- Tells a lift that it has reached the top, by interrupting a light barrier.
- It rides on a crosshead. Datum: the lift's axis (x), and the crosshead's rear face and underside, with the lift at its top.
- Crosshead: 12 mm high, M2 threads in the rear face at x 10 and 17, 6 mm up.
- Light barrier, fixed: a 3 mm gap centred 0.5 mm behind the crosshead's rear face, open from x 13 to 20. Its beam is 39 mm up. The heads of its two M2 screws stand in line with the gap, out to x 15, at 32.5 and 45.5 mm up.
- A fixed block fills x −11 to 11 from 28 mm up.
- Tower wall at x 28.
- The switching height must be adjustable by more than 1 mm either way.
- No load; 150 mm/s; 200 a year.

A thin blade has to stand in a 3 mm gap whose middle is 0.5 mm behind the mounting face. Sheet of 1 mm, screwed flat to that face, lies exactly there, with 1 mm free on each side and no bend. I cut it by laser from 304 stainless, which stays straight at this thickness when handled.

The fixed block is in the way of a full-width plate. So the foot, 14 mm wide for both screws, ends level with the crosshead's top at 12 mm. Only a strip from x 16 to 20.5 goes on up. It passes the block with 5 mm to spare, the barrier's floor with 3 mm and the heads of the barrier's screws with 1 mm.

The strip ends at 40 mm, 1 mm past the beam. Two upright slots, 6 × 2.2 mm, let the flag move 1.9 mm up or down on its M2 screws.

CAD program (FreeCAD, mm):

```python
"""Z flag. Blade that breaks the Z light barrier at the top of the lift

Drawn lying down: x is from the lift's axis, y is the height above the crosshead's underside, and the face at z = 1 lies on the crosshead.
"""

import FreeCAD as App
import Part
from FreeCAD import Vector

CLEAR = {2: 2.2, 2.5: 2.7, 3: 3.4, 4: 4.5}
THIN = 1
Z_POSE = 15
GUIDE_Z = 241
GUIDE_WEB = 11
CROSS_T = 12
BUMPER_H = 2.5
CROSS_Z = GUIDE_Z - BUMPER_H - 0.5 - CROSS_T - Z_POSE
Z_FLAG_SCREWS = (10, 17)
Z_SENSOR_Z = 265


def profile(corners, depth, r):
    """A polygon extruded along z; its corners have radius r."""
    points = [Vector(x, y, 0) for x, y in corners]
    solid = Part.Face(Part.makePolygon(points + points[:1])).extrude(Vector(0, 0, depth))
    upright = [e for e in solid.Edges if e.BoundBox.ZLength > depth / 2]
    return solid.makeFillet(r, upright)


def slot(x, y, length, width, depth):
    """A slot along y, centred on (x, y)."""
    r = width / 2
    h = length / 2 - r
    a, b = Vector(x + r, y - h, 0), Vector(x + r, y + h, 0)
    c, d = Vector(x - r, y + h, 0), Vector(x - r, y - h, 0)
    wire = Part.Wire([
        Part.LineSegment(a, b).toShape(),
        Part.Arc(b, Vector(x, y + length / 2, 0), c).toShape(),
        Part.LineSegment(c, d).toShape(),
        Part.Arc(d, Vector(x, y - length / 2, 0), a).toShape(),
    ])
    return Part.Face(wire).extrude(Vector(0, 0, depth))


x0, x1, blade, top = Z_FLAG_SCREWS[0] - 3.5, Z_FLAG_SCREWS[1] + 3.5, GUIDE_WEB + 5, Z_SENSOR_Z + 1 - Z_POSE - CROSS_Z
part = profile([(x0, 0), (x1, 0), (x1, top), (blade, top), (blade, CROSS_T), (x0, CROSS_T)], THIN, 1)
part = part.cut([slot(x, CROSS_T / 2, 6, CLEAR[2], THIN) for x in Z_FLAG_SCREWS])

result = part
Part.show(result)
```
